The round end of a robot arm's shoulder joint is open, so that leads can be threaded through and their spare length stowed. It needs a cap that closes it neatly and comes off by hand for service, with no fasteners to be seen.

Measured from the seat inward:
- The seat is a counterbore 66.4 across, 1.5 below the arm's end face.
- Inside it a lip, 62 in bore and 4.5 thick; behind the lip the hole widens to 66.
- Coiled leads begin 10 behind the seat.
- The arm is painted cast aluminium and moves at up to 180° a second. The cap must not work loose.
- It should go in under a thumb, at about 50 N, and come out with a small flat blade, whole.
- 200 a year.

A snap-in cap needs a material that bends, springs back and slides: acetal. The cap is round, so it is turned from bar, and the gaps between its fingers are milled. At 200 a year a mould would not pay.

The disc is 66 mm across and 2.5 mm thick, and stands 1 mm proud of the arm's end. Four fingers, 6 mm wide and 1.2 mm thick, reach 7 mm inward, clear of the leads. Their barbs measure 62.7 mm across and catch behind the 62 mm lip.

To pass, each finger bends 0.35 mm. At the middle of the barb's crest, 5.1 mm from the root, the strain is 1.5 × 1.2 × 0.35 / 5.1² = 2.4 %, which acetal bears for the occasional removal. A full skirt would have to shrink all round, which takes far more than a thumb.

The barb's back slopes, so it slides out again instead of shearing off. A small notch in the rim, undercut at the seat, lets the blade in.

The model, in CadQuery:

```python
"""Joint cap 70."""

import math
import cadquery as cq

D = 70
CAP_T = 2.5
CAP_RIM = 4
CAP_LIP = 4.5
CAP_BARB = 0.35
CAP_FINGERS, CAP_FINGER, CAP_NOTCH = 4, (6, 1.2), (4, 1.2)  # each finger bends 2.4 % under 19 N, so a cap goes in with 50 N; a blade in the rim's notch levers it out


def polar(radius, angle):
    return radius * math.cos(math.radians(angle)), radius * math.sin(math.radians(angle))


def cap_section(d):
    """z = 0 is the seat; the barb snaps behind the link's lip, and its back slopes so that it comes out whole."""
    skirt, crest = d - 8.1, d - 8 + 2 * CAP_BARB
    bore, tip = skirt - 2 * CAP_FINGER[1], -CAP_LIP - 2.5
    return [(0, CAP_T), (d - CAP_RIM, CAP_T), (d - CAP_RIM, 0), (skirt, 0), (skirt, -CAP_LIP), (crest, -CAP_LIP - (crest - skirt) / 2), (crest, -CAP_LIP - 0.8),
            (skirt - 0.6, tip), (bore, tip), (bore, 0), (0, 0)]


CAP_GAP_W = 6


def cap_gaps(d):
    """The radius of the gaps between the fingers, and the angle at which each begins and that it spans."""
    radius, pitch = (d - 9) / 2, 360 / CAP_FINGERS
    span = pitch - math.degrees((CAP_FINGER[0] + CAP_GAP_W) / radius)
    return radius, [(k * pitch - span / 2, span) for k in range(CAP_FINGERS)]


def cap_notches(d):
    """The middle and the height of the notch through the rim, and of the step under it."""
    rim = (d - CAP_RIM) / 2
    return [(rim + CAP_NOTCH[0] / 2 - CAP_NOTCH[1], CAP_T), (rim - CAP_NOTCH[1], CAP_NOTCH[1])]


part = (
    cq.Workplane("XZ")
    .polyline([(diameter / 2, z) for diameter, z in cap_section(D)])
    .close()
    .revolve(360, (0, 0), (0, 1))
    .faces(">Z")
    .edges()
    .chamfer(0.8)
)

radius, gaps = cap_gaps(D)
inner, outer = radius - CAP_GAP_W / 2, radius + CAP_GAP_W / 2
for start, span in gaps:
    middle, end = start + span / 2, start + span
    gap = (
        cq.Workplane("XY")
        .moveTo(*polar(outer, start))
        .threePointArc(polar(outer, middle), polar(outer, end))
        .tangentArcPoint(polar(inner, end), relative=False)
        .threePointArc(polar(inner, middle), polar(inner, start))
        .tangentArcPoint(polar(outer, start), relative=False)
        .close()
        .extrude(-2 * CAP_LIP)
    )
    part = part.cut(gap)

for x, height in cap_notches(D):
    part = part.cut(cq.Workplane("XY").moveTo(x, 0).circle(CAP_NOTCH[0] / 2).extrude(height))

result = part
```
